To plug a drive tray into a server, the user shuts this lever; to unplug it, the user pulls it. Datum, in mm: the pivot's axis at half height; x right, y rearward.
- Pivot: upright 3 mm pin, its head 4.8 x 1 sunk in the top. Two lugs of 4.6 radius fill z ±10.3.
- Bay: left wall's inner face at x -12.4, its front edge at y -2. Two slots start at y 0, between 10 and 13.5 above and below mid-height.
- Connector: 60 N either way; draw in over 5, push out by 6. Hand force at most 30 N.
- At 45° open, nothing may reach into the slots. Lug shoulders then meet a face 5 in front of the pivot.
- Latch: a catch ends at x 63.8, its back at y 0.2; it retracts 3.5 to the right.
- Shut stop at x 61, y 9.05.
- A torsion spring on the pin pushes the lever open.
- In front: at most 22 from the pivot; a 15 x 20 label.
- UL 94 V-0; 200,000 a year.

Plugging takes 60 N, levered off a wall 12.4 mm from the pivot. A 65 mm arm gives 4.4:1 to 5.2:1, so the hand pushes with at most 60/(1 + 4.4) = 11 N before friction, and the bay's wall supplies the rest.

PBT with 30% glass, V0, is stiff enough. At 30 N the bar, 10.5 mm high and about 4.4 mm thick, sees some 50 MPa. The mould parts at half height, with slides for the fork and the label panel.

The hub forks round the lugs. Each cheek ends in a toe that overlaps the bay's wall by about 1.85 mm and pulls on its slot. One toe alone would take the 60 N at about 15 MPa. A heel in front pushes on the wall's edge to unplug. At 45 degrees the toes have swung back inside the wall.

The bar bows forward to 17 mm from the pivot, which leaves finger room behind it. Its hook carries a barb that overlaps the catch by 2.2 mm, with a slanted back that pushes the catch aside on closing. The hub's face has a sunken label panel, 16.9 x 24 mm.

The model, in CadQuery:

```python
"""Lever. Its origin is on the pivot at half height."""

from math import cos, radians, sin, tan
import cadquery as cq

DRAFT = 0.5  # the mouldings' inside corners are left sharp where a maker would round them
SLOPE = tan(radians(DRAFT))
PLAY = 0.2
HEIGHT = 26
MID = HEIGHT / 2
HUB_R, HUB_TILT, HUB_FACE, HUB_LEFT, HUB_WALL, CHEEK_T = 8.5, 7, 7.6, 12.6, 2.6, 2.5
LABEL_U, LABEL_H, LABEL_DEPTH = (1 - HUB_LEFT, 5.3), 24, 0.35
TOE = [(-13.9, 2.8), (-14.5, 0.2), (-11.6, 0.2), (-8.6, -1.6)]
HEEL = [(-9.2, HUB_WALL - HUB_FACE), (-HUB_LEFT, -6), (-HUB_LEFT, -HUB_FACE)]
BAR_FRONT, BAR_TIP = [(5, -7.9), (33, -15.2), (62.8, -16.8)], [(63.1, -14.6), (64.9, -14.2)]
BAR_REAR, BAR_EDGE_R = [(51.5, -13), (31, -10.5), (5, -3.2)], 0.7
HOOK_CORE = [(53, -15.1, 0.6), (61.3, -15.1, 1), (62.1, -4.5, 0.6), (59.1, -11.6, 6)]
SEAT = [(2.6, HUB_WALL - HUB_FACE), (7.5, -0.6)]
BAR_H = 10.5
BLEND = 5.5
HOOK_R = 63.5
HOOK_T = 4
BARB_R = 66
HOOK_END = 8.5
PIN_D = 3
PIN_PLAY = 0.3
RECESS_D = 5.2
RECESS_H = 1.4


def span(u0, u1, v0, v1, radius):
    """A rounded rectangle by its limits."""
    centre = ((u0 + u1) / 2, (v0 + v1) / 2)
    return cq.Sketch().push([centre]).rect(u1 - u0, v1 - v0).reset().vertices().fillet(radius)


def rounded(outline, corners):
    """A closed outline, rounded at each (u, v, corner radius)."""
    sketch = cq.Sketch().face(outline.val())
    for u, v, radius in corners:
        sketch = sketch.vertices(cq.selectors.NearestToPointSelector((u, v, 0))).fillet(radius).reset()
    return sketch


def on_hub(u, v):
    """A point u along the hub's face and v behind the pivot."""
    tilt = radians(HUB_TILT)
    return (u * cos(tilt) + v * sin(tilt), v * cos(tilt) - u * sin(tilt))


def beyond(start, end, share):
    """The point past the end of a line, by a share of its length."""
    return tuple(b + share * (b - a) for a, b in zip(start, end))


def fork_room():
    """What is open between the hub's cheeks. Its slanted corner roots the bar and seats the spring's leg."""
    corners = [(-20, SEAT[0][1]), *SEAT, (HUB_R + 1.5, SEAT[1][1]), (HUB_R + 1.5, 30), (-25, 30)]
    room = cq.Workplane("XY").polyline([on_hub(*corner) for corner in corners]).close().extrude(MID, both=True)
    rear = MID - CHEEK_T + PLAY
    front = rear - (32 + HUB_R) * SLOPE
    gap = (
        cq.Workplane("YZ")
        .polyline([(-HUB_R, -front), (32, -rear), (32, rear), (-HUB_R, front)])
        .close()
        .extrude(30, both=True)
    )
    return room.intersect(gap)


face = cq.Plane(origin=(*on_hub(0, -HUB_FACE), 0), xDir=(*on_hub(1, 0), 0), normal=(*on_hub(0, -1), 0))

# The bowed bar ends in a hook, whose barb lies behind the button's catch
lever = (
    cq.Workplane("XY")
    .moveTo(*BAR_FRONT[0])
    .threePointArc(*BAR_FRONT[1:])
    .polyline(
        [*BAR_TIP, (HOOK_R, -6.5), (HOOK_R, 2 * PLAY), (BARB_R, 2 * PLAY), (BARB_R, 1.2),
         (HOOK_R - 1.6, HOOK_END), (HOOK_R - HOOK_T, HOOK_END), (HOOK_R - HOOK_T, -4)],
        includeCurrent=True,
    )
    .radiusArc(BAR_REAR[0], 9)
    .threePointArc(*BAR_REAR[1:])
    .close()
    .extrude(BAR_H / 2 + BLEND, taper=2 * DRAFT)
)
lever = lever.cut(
    cq.Workplane(face)
    .placeSketch(span(HUB_R - 1.2, 2 * BARB_R, BAR_H / 2, HEIGHT, BLEND + 0.5))
    .extrude(HEIGHT, both=True)
)
lever = lever.edges(
    cq.selectors.BoxSelector((15, -20, BAR_H / 2 - 0.01), (40, 0, BAR_H / 2 + 0.01))
).fillet(BAR_EDGE_R)
core = cq.Workplane("XY").polyline([corner[:2] for corner in HOOK_CORE]).close()
lever = lever.cut(
    cq.Workplane("XY", origin=(0, 0, BAR_H / 2))
    .placeSketch(rounded(core, HOOK_CORE))
    .extrude(-BAR_H / 2, taper=2 * DRAFT)
)

# The hub: the heel pushes off the front edge of the bay's left wall, and the two toes pull on slots in that wall
plan = (
    cq.Workplane("XY")
    .moveTo(*on_hub(HUB_R, 0))
    .threePointArc(
        on_hub(HUB_R * cos(radians(60)), HUB_R * sin(radians(60))),
        on_hub(HUB_R * cos(radians(120)), HUB_R * sin(radians(120))),
    )
    .polyline(
        [*TOE, beyond(TOE[-1], on_hub(*HEEL[0]), 0.5), on_hub(-5, -HUB_FACE), on_hub(HUB_R, -HUB_FACE)],
        includeCurrent=True,
    )
    .close()
)
hub = (
    cq.Workplane("XY")
    .placeSketch(rounded(plan, [(*on_hub(HUB_R, -HUB_FACE), 1.5), *[(*corner, 0.6) for corner in TOE]]))
    .extrude(MID, taper=DRAFT)
)
# The heel reaches into the hub, so that the corner between them stays sharp
inner = beyond(HEEL[1], HEEL[0], 2)
heel_plan = (
    cq.Workplane("XY")
    .polyline([on_hub(*corner) for corner in (*HEEL[1:], (inner[0], -HUB_FACE), inner)])
    .close()
)
heel = (
    cq.Workplane("XY")
    .placeSketch(rounded(heel_plan, [(*on_hub(*HEEL[1]), 0.6)]))
    .extrude(MID, taper=DRAFT)
)
lever = lever.union(hub.union(heel)).mirror("XY", union=True)
lever = lever.cut(fork_room())

# Sunken panel for the drive's label
lever = lever.cut(
    cq.Workplane(face)
    .placeSketch(span(*LABEL_U, -LABEL_H / 2, LABEL_H / 2, 0.6))
    .extrude(-LABEL_DEPTH)
)
lever = lever.copyWorkplane(cq.Workplane("XY", origin=(0, 0, MID))).cboreHole(
    PIN_D + PIN_PLAY, RECESS_D, RECESS_H, HEIGHT
)

result = lever
```
